A drone's motor mount sits on top of a 35 mm carbon tube and must be clamped to it from below so that it neither slips nor crushes the tube. The mount's underside is flat, 52 mm wide and level with the tube's centre line; its M4 threads lie 130 and 102 mm inboard of the rotor axis, 21.5 mm to either side, and the clamp has room from 146 to 46 mm inboard. The rotor's 230 N of lift levers on the clamp's outer end with about 340 N; it works in pesticide spray, and the yearly need is 1,600.

To grip, the strap must pull on the tube before it meets the mount. Its flanges therefore stop 1 mm short of the mount's underside, and the four screws draw the bore onto the tube.

Round the tube the wall is only 2.5 mm, thin enough to follow it and spread the pressure, while the flanges are 6 mm thick to stay straight under the screws. At 99.5 mm it fills nearly all the room, which keeps the pressure on the carbon low. From the outer end, 340 N pulls on the nearer pair of screws with 340 × 83.5 / 28 = 1,010 N, or about 510 N each, which is small for M4.

The section doesn't change along its length, so it is an extrusion in 6063-T6, sawn, drilled from below and anodised. Each screw head gets a 7.6 mm seat cut 0.5 mm into the flange. The cutter also nicks the curved wall and leaves about 1.4 mm there, over a short length beside each head.

The model, in CadQuery:

```python
"""Tube strap."""

import cadquery as cq

CLEAR = {2: 2.4, 3: 3.4, 4: 4.5, 5: 5.5, 6: 6.6}
ARM_D = 35
MOUNT_W = 52
MOUNT_TOP = 22
CAP_FLANGE = 7
STRAP_X = (-146, -46.5)
STRAP_WALL = 2.5
STRAP_GAP = 1
STRAP_SCREW_X, CLAMP_Y, CLAMP_SEAT, CLAMP_HEAD = (-130, -102), 21.5, 6.5, 7.6
SIDES = (1, -1)

STRAP_L = STRAP_X[1] - STRAP_X[0]
STRAP_SCREWS = [(x, side * CLAMP_Y) for x in STRAP_SCREW_X for side in SIDES]


def rod(d):
    """A round bar along the tube, as long as the strap."""
    return cq.Workplane("YZ", origin=(STRAP_X[0], 0, 0)).circle(d / 2).extrude(STRAP_L)


def holes(places, z, d, depth):
    """Holes that go down -z from each place."""
    return cq.Workplane("XY", origin=(0, 0, z)).pushPoints(places).circle(d / 2).extrude(-depth)


flange = (
    cq.Workplane("XY", origin=(STRAP_X[0], 0, -CAP_FLANGE))
    .box(STRAP_L, MOUNT_W, CAP_FLANGE - STRAP_GAP, centered=(False, True, False))
    .edges("|X and >Z")
    .fillet(0.5)
    .edges("|X and <Z")
    .fillet(1.5)
)

above = cq.Workplane("XY", origin=(STRAP_X[0], 0, -STRAP_GAP)).box(
    STRAP_L, 2 * MOUNT_W, MOUNT_W, centered=(False, True, False)
)

strap = (
    rod(ARM_D + 2 * STRAP_WALL)
    .cut(above)
    .union(flange)
    .cut(rod(ARM_D))
    .cut(holes(STRAP_SCREWS, 0, CLEAR[4], MOUNT_TOP))
    .cut(holes(STRAP_SCREWS, -CLAMP_SEAT, CLAMP_HEAD, MOUNT_TOP))
)

result = strap
```
